Inner shell half of a toy robot's left boot, 100,000 a year, indoors. Origin: ankle axis at the seam; x down (floor at 44 mm), y back, z into your half.

- Shin: face z = 19.6, bore 8.6, swing -3 to 17°. O-ring 12 × 1.5, groove floor z = 18.7, squeeze 20%. Above the axis, a 6.9 mm arc slot at radius 15.8 for a stop.
- Link pin 2.5 × 16, centred on the seam, at (4.6, -18.4); link 2 mm thick.
- Gearbox: lugs with 2.8 mm holes, faces z = 9, at (14.7, 2.9) and (22.9, -38).
- Wheel: 30 mm, centre (29, 20.5), z 13.1 to 18.6.
- Roller: 13 mm, centre (37.5, -64.5), z 0.5 to 6.5, axle 3 × 26.
- Outer half: 5.5 mm posts, 1 mm past the seam, at (0, 0), (24, -61), (8.5, 27); screws 2.6 × 10.
- Trim pegs 2.4 mm at (11, -51), (17, -41).

One boot may carry all 9.1 N. The heel must catch the robot when it rocks back.

Every neighbour is laid in along z, so the boot is moulded in ABS with its posts, pegs and seats standing straight up from the 2 mm skin.

The ankle's screw well doubles as the pivot: it is 8.3 to 8.4 mm thick where it runs in the 8.6 mm bore. A pad at z = 19.9 presses the ring from 1.5 to 1.2 mm, and a 6.4 mm lug in the slot stops the swing.

Two posts end at z = 9.1, just off the gearbox's lugs, and carry 2.7 mm pegs that enter them. They pass the wheels' load into the shell. The link pin gets a post with a gusset and a 2.54 mm seat.

The sole lies 2.5 mm above the floor. Its wheel opening is about 27 mm long at the seam and leaves 0.7 mm beside the tyre; the roller's arch leaves 0.5 to 0.9 mm round it. At the heel a skid comes down to 1.5 mm above the floor, 44 to 47 mm behind the ankle, so it touches after about 3.4° of rocking on the wheels.

The part in CadQuery (millimetres):

```python
"""Left foot inner. Drawn with z into the half, then mirrored at the seam: the finished part lies at z < 0."""

import math
import cadquery as cq

ANKLE_HEIGHT = 44
FOOT = ((-23, -27.5, 25, 22.8, 4.2, 0), (-12, -29, 26.5, 23, 4.2, 0), (-6, -35, 29, 23.2, 4, 0.05), (-1, -48, 31.5, 23.4, 3.6, 0.14),
        (4, -61, 34, 23.6, 3.4, 0.22), (12, -70, 38.5, 24, 3.3, 0.27), (24, -74, 44, 24.6, 3.3, 0.31), (41.5, -73, 47.5, 25.5, 3.3, 0.32))
WALL = 2
DRAFT, PIN_DRAFT, SKIN_DRAFT, SHUT_DRAFT = 1, 0.6, 2, 3.5
CORNER = WALL / 2
CLEAR_OF = 45  # a height that lies outside every half shell
SCREW_HOLE = 2.9
POST_D, WELL_D, WELL_BORE, SOCKET_DEPTH = 5.5, 8, 5.6, 1  # a post of one half enters the end of a screw well of the other
SEAT_THICK = 2.5  # under a screw's head
PIN_LENGTH = 16
LEAD_IN = 0.4  # at the mouth of every seat and bore
RUNNING_GAP = 0.3
RING_PAD_D = 18.4
ANKLE_STOP = (15.8, 6.4, 8, (182,))
FOOT_CRANK = (19, -76)
LINK_THICK = 2
LINK_POST = 5.6
LINK_PIN_SEAT = 2.54
LINK_FACE = LINK_THICK / 2 + 0.2
ANKLE_FACE, ANKLE_SEAT = 19.6, 24.8
FOOT_SCREWS = ((24, -61), (8.5, 27))
TOE_CAP = ((5, -90), (5, -66), (28, -66, 8), (37, -57), (37, -90))
SKID, SKID_GAP, SKID_HALF = (40.5, 47.1), 1.5, 5  # under the heel, against tipping
TRIM_PEGS = ((11, -51), (17, -41))
TRIM_PEG_D = 2.4
TYRE_D = 30
WHEEL_WIDTH = 5.5
AXLE_AT, DRIVE_SLOPE = (ANKLE_HEIGHT - TYRE_D / 2, 20.5), 6
FOOT_BOX_SEAM = -9
FOOT_BOX_SIDE = 12.8
FOOT_BOX_LUGS = ((19, -12.4), (58.8, 0))
LUG_POST_D = 5
LUG_PEG_D = 2.7
WHEEL_AT = FOOT_BOX_SIDE + RUNNING_GAP
ROLLER_D, ROLLER_WIDTH, ROLLER_AXLE, ROLLER_GAP = 13, 6, (3, 26), 1
ROLLER_AT = (ANKLE_HEIGHT - ROLLER_D / 2, -64.5)


def smooth(rows, count):
    """Rows at even steps, on curves that pass through the given ones without overshooting them."""
    steps = [math.hypot(b[0] - a[0], max(abs(v - u) for u, v in zip(a[1:4], b[1:4]))) for a, b in zip(rows, rows[1:])]
    rates = [[(v - u) / h for u, v in zip(a, b)] for a, b, h in zip(rows, rows[1:], steps)]
    slopes = [rates[0], *([2 * p * q / (p + q) if p * q > 0 else 0 for p, q in zip(a, b)] for a, b in zip(rates, rates[1:])), rates[-1]]
    out = []
    for i in range(count):
        s, k = i * sum(steps) / (count - 1), 0
        while k < len(steps) - 1 and s > steps[k]:
            s, k = s - steps[k], k + 1
        t, h = s / steps[k], steps[k]
        out.append([(1 + 2 * t) * (1 - t) ** 2 * a + t * (1 - t) ** 2 * h * p + t * t * (3 - 2 * t) * b + t * t * (t - 1) * h * q
                    for a, b, p, q in zip(rows[k], rows[k + 1], slopes[k], slopes[k + 1])])
    return out


def profile(wall=0):
    """The rows of the skin, closely spaced, at that depth under it (above it, if negative)."""
    fine = smooth(FOOT, 400)
    if not wall:
        return fine
    first, last = fine[0][0], fine[-1][0] - max(wall, 0)
    way, out = math.copysign(1, wall), []
    for x in (first + (last - first) * (1 - math.cos(math.pi * k / 120)) / 2 for k in range(121)):
        near = [(row, math.sqrt(max(wall ** 2 - (row[0] - x) ** 2, 0))) for row in fine if abs(row[0] - x) <= abs(wall) + 1e-6]
        sizes = [sign * way * min(sign * way * row[i] - reach for row, reach in near) for i, sign in ((1, -1), (2, 1), (3, 1))]
        out.append([x, *sizes, *max(near, key=lambda pair: pair[1])[0][4:]])
    if wall > 0:
        out[0][0] -= 1
    return out


def section(x, y0, y1, high, n, crest, base, rake):
    """Half a rounded outline across X, standing on the seam. It leans in for draft, and rake tips its plane."""
    middle, half = (y0 + y1) / 2, (y1 - y0) / 2
    lean, rise, points = min(math.tan(math.radians(SKIN_DRAFT)) * high, 0.3 * half), high - base, []
    for k in range(17):
        c, s = math.cos(k * math.pi / 16), math.sin(k * math.pi / 16) * (0 < k < 16)
        u, v = (w / (abs(c) ** n + s ** n) ** (1 / n) for w in (c, s))
        points.append(cq.Vector(x + rake * (base + rise * v), middle + (half - lean * v) * (u + crest * (1 - u * u)), base + rise * v))
    ways = [cq.Vector(way * rake * rise, -lean, way * rise) * (math.pi / 16) for way in (1, -1)]
    arch = cq.Edge.makeSpline(points, tangents=ways, parameters=list(range(17)), scale=False)
    return cq.Wire.assembleEdges([arch, cq.Edge.makeLine(points[-1], points[0])])


def body(wall=0):
    """One half of the skin, above its seam at z = 0; with a wall, what lies that deep under the skin, reaching past the seam."""
    first, last = FOOT[0][0], FOOT[-1][0]
    rake = lambda x: math.tan(math.radians(DRAFT)) * (1 - 2 * (x - first) / (last - first))
    sections = [section(*row, -0.5 * bool(wall), rake(row[0])) for row in smooth(profile(wall), 26)]
    return cq.Workplane(obj=cq.Solid.makeLoft(sections))


def height(at, wall=0):
    """How far the skin, or what lies that deep under it, stands above the seam at that point."""
    x, y = at
    _, y0, y1, high, n, crest = min(profile(wall), key=lambda row: abs(row[0] - x))
    across = (2 * y - y0 - y1) / (y1 - y0 - math.tan(math.radians(SKIN_DRAFT)) * high * 2)
    u = (1 - math.sqrt(1 - 4 * crest * (across - crest))) / (2 * crest) if crest > 1e-3 else across
    return high * max(1 - abs(u) ** n, 0) ** (1 / n)


def polar(radius, angle, about=(0, 0)):
    return about[0] + radius * math.cos(math.radians(angle)), about[1] + radius * math.sin(math.radians(angle))


def outline(corners, z=0, inset=0):
    """A closed wire through corners (x, y) or (x, y, radius), moved inward by inset."""
    points = [cq.Vector(*corner[:2], z) for corner in corners]
    hand = math.copysign(1, sum(a.cross(b).z for a, b in zip(points, points[1:] + points[:1])))
    spots = []
    for k, corner in enumerate(corners):
        a, b = (points[k] - points[k - 1]).normalized(), (points[(k + 1) % len(points)] - points[k]).normalized()
        turn = math.atan2(a.cross(b).z, a.dot(b))
        left = cq.Vector(-a.y - b.y, a.x + b.x, 0).normalized()
        tip = points[k] + left * (hand * inset / math.cos(turn / 2))
        if len(corner) > 2 and corner[2]:
            radius = corner[2] - inset * hand * math.copysign(1, turn)
            run = radius * abs(math.tan(turn / 2))
            spots.append((tip - a * run, tip + left * math.copysign(radius / math.cos(turn / 2) - radius, turn), tip + b * run))
        else:
            spots.append((tip,))
    edges = []
    for spot, following in zip(spots, spots[1:] + spots[:1]):
        if len(spot) > 1:
            edges.append(cq.Edge.makeThreePointArc(*spot))
        if (following[0] - spot[-1]).Length > 1e-4:
            edges.append(cq.Edge.makeLine(spot[-1], following[0]))
    return cq.Wire.assembleEdges(edges)


def slab(corners, z0, z1, draft=DRAFT):
    """An outline, true to size at z0, drawn to z1 and narrowing on its way."""
    return cq.Solid.makeLoft([outline(corners, z0), outline(corners, z1, (z1 - z0) * math.tan(math.radians(draft)))], True)


def peg(at, d, z0, z1, draft=DRAFT):
    """A round feature, d across at z0, narrowing toward z1 (widening, if the draft is negative)."""
    plane, length = cq.Plane((*at, z0), (0.6, 0.8, 0), (0, 0, 1)), z1 - z0
    return cq.Solid.makeCone(d / 2, d / 2 - length * math.tan(math.radians(draft)), length).moved(cq.Location(plane))


def box(x0, x1, y0, y1):
    return [(x0, y0), (x1, y0), (x1, y1), (x0, y1)]


def turned(points, at):
    """A solid of revolution about an upright axis, from (radius, height) points."""
    return cq.Workplane("XZ", origin=(*at, 0)).polyline(points).close().revolve().val()


def well_hole(at):
    """The socket for a post, the screw's hole, and the well for its head."""
    socket, seat, flare = POST_D / 2 + 0.1, SOCKET_DEPTH + SEAT_THICK, math.tan(math.radians(PIN_DRAFT))
    return turned([(0, -1), (socket + 0.15, -1), (socket, SOCKET_DEPTH), (SCREW_HOLE / 2, SOCKET_DEPTH), (SCREW_HOLE / 2, seat),
                   (WELL_BORE / 2, seat), (WELL_BORE / 2 + flare * (CLEAR_OF - seat), CLEAR_OF), (0, CLEAR_OF)], at)


def link_post(at):
    """The post for one end of a link's pin, with a gusset along the limb."""
    (x, y), start = at, LINK_FACE + 0.3
    rib = lambda z: outline(box(x, x + 2 + (z - start) * math.tan(math.radians(20)), y - 1 - (z - start) / 90, y + 1 + (z - start) / 90), z)
    return [peg(at, LINK_POST, LINK_FACE, CLEAR_OF, -PIN_DRAFT), cq.Solid.makeLoft([rib(start), rib(CLEAR_OF)], True)]


def arc_slot(radius, width, first, last, face, z0, z1, draft=DRAFT):
    """That wide at the height of the face, and widening upward."""
    ends, middle = [], (first + last) / 2
    for z in (z0, z1):
        r = width / 2 + (z - face) * math.tan(math.radians(draft))
        ends.append(
            cq.Workplane(origin=(0, 0, z))
            .moveTo(*polar(radius + r, first))
            .threePointArc(polar(radius + r, middle), polar(radius + r, last))
            .threePointArc(polar(r, last + 90, polar(radius, last)), polar(radius - r, last))
            .threePointArc(polar(radius - r, middle), polar(radius - r, first))
            .threePointArc(polar(r, first - 90, polar(radius, first)), polar(radius + r, first))
            .close()
            .val()
        )
    return cq.Solid.makeLoft(ends, True)


def stop_lugs(stop, face, deep, z1, inset=0):
    """The lugs inside a fork's ear, which reach that deep past the tongue's face; with an inset, their cores."""
    radius, width, arc, angles = stop
    return [arc_slot(radius, width - 2 * inset, at - arc, at + arc, face, face - deep, z1, -DRAFT if inset else DRAFT) for at in angles]


def seat_hole(at, d, mouth, floor, lead=LEAD_IN):
    """A straight hole with a lead-in at its mouth."""
    r = d / 2
    return turned([(0, mouth - 0.1), (r + lead + 0.1, mouth - 0.1), (r, mouth + lead), (r, floor), (0, floor)], at)


def link_pin_hole(at):
    """A narrower core goes on from the pin's seat to the wall."""
    floor = PIN_LENGTH / 2 + 0.1
    return [seat_hole(at, LINK_PIN_SEAT, LINK_FACE, floor), peg(at, 1.9, floor - 1, height(at, WALL) - 0.3, PIN_DRAFT)]


def trim_hole(at):
    floor = height(at) - 4
    return cq.Workplane(origin=(*at, floor)).circle((TRIM_PEG_D + 0.1) / 2).extrude(30 - floor).val()


def in_foot(at):
    """A point of the foot's gearbox, in the foot."""
    return polar(math.hypot(*at), math.degrees(math.atan2(at[1], at[0])) - 90 - DRIVE_SLOPE, AXLE_AT)


def together(solids):
    return cq.Workplane().newObject(solids)


pin, lugs, sole = polar(*FOOT_CRANK), [in_foot(at) for at in FOOT_BOX_LUGS], FOOT[-1][0]
lug_face, roller_face = 0.1 - FOOT_BOX_SEAM, ROLLER_WIDTH + 0.5 + RUNNING_GAP
screws = [*FOOT_SCREWS, (0, 0)]

# The room in the skin, with a radius between the skin and the sole
room = body(WALL).faces(">X").edges(">Z").fillet(CORNER)
room = room.cut(together([
    *(peg(at, WELL_D, 0, CLEAR_OF, -PIN_DRAFT) for at in screws),
    peg((0, 0), RING_PAD_D, ANKLE_FACE + RUNNING_GAP, CLEAR_OF, -DRAFT),
    *link_post(pin),
    peg(ROLLER_AT, 6.4, roller_face, CLEAR_OF, -PIN_DRAFT),
    *(peg(at, LUG_POST_D, lug_face, CLEAR_OF, -PIN_DRAFT) for at in lugs),
    *(peg(at, LUG_PEG_D, lug_face - 4, lug_face + 1, -PIN_DRAFT) for at in lugs),
]))
room = room.cut(together(stop_lugs(ANKLE_STOP, ANKLE_FACE, 3.2, ANKLE_SEAT)))
room = room.union(together(stop_lugs(ANKLE_STOP, ANKLE_FACE, 4, ANKLE_FACE + 0.4, WALL)))

# welt and toe bumper
welt = body(-0.8).intersect(slab([(sole - 7.5, -90), (sole - 7.5, -46, 3), (sole - 5, -42, 3), (sole - 5, 60), (sole - 1, 60), (sole - 1, -90)], 0, CLEAR_OF))
toe_cap = body(-0.4).intersect(slab(TOE_CAP, 0, CLEAR_OF))
skid = slab([(sole - 1, SKID[0]), (ANKLE_HEIGHT - SKID_GAP, sum(SKID) / 2, 2), (ANKLE_HEIGHT - SKID_GAP, SKID[1], 0.8), (sole - 1, SKID[1])], 0, SKID_HALF)

part = body().union(welt).union(toe_cap).union(skid).cut(room)
part = part.cut(together([
    *(well_hole(at) for at in screws),
    *link_pin_hole(pin),
    seat_hole(ROLLER_AT, ROLLER_AXLE[0] + 0.2, roller_face, ROLLER_AXLE[1] / 2 + 0.5),
    *(trim_hole(at) for at in TRIM_PEGS),
]))
part = part.cut(together([
    slab([(-40, -60), (-9, -60), (-10.5, -19, 6), (-20.3, -10, 12), (-20.3, 11, 14), (-6.5, 20.5, 4), (-6, 50), (-40, 50)], -1, 30, SHUT_DRAFT),  # collar
    slab(box(sole - 4.1, sole + 3, AXLE_AT[1] - 13.7, AXLE_AT[1] + 13.7), -1, WHEEL_AT + WHEEL_WIDTH + 0.7, SHUT_DRAFT),
    peg(ROLLER_AT, ROLLER_D + 2 * ROLLER_GAP, -1, roller_face - 0.1, SHUT_DRAFT),
]))

result = part.mirror("XY")
```
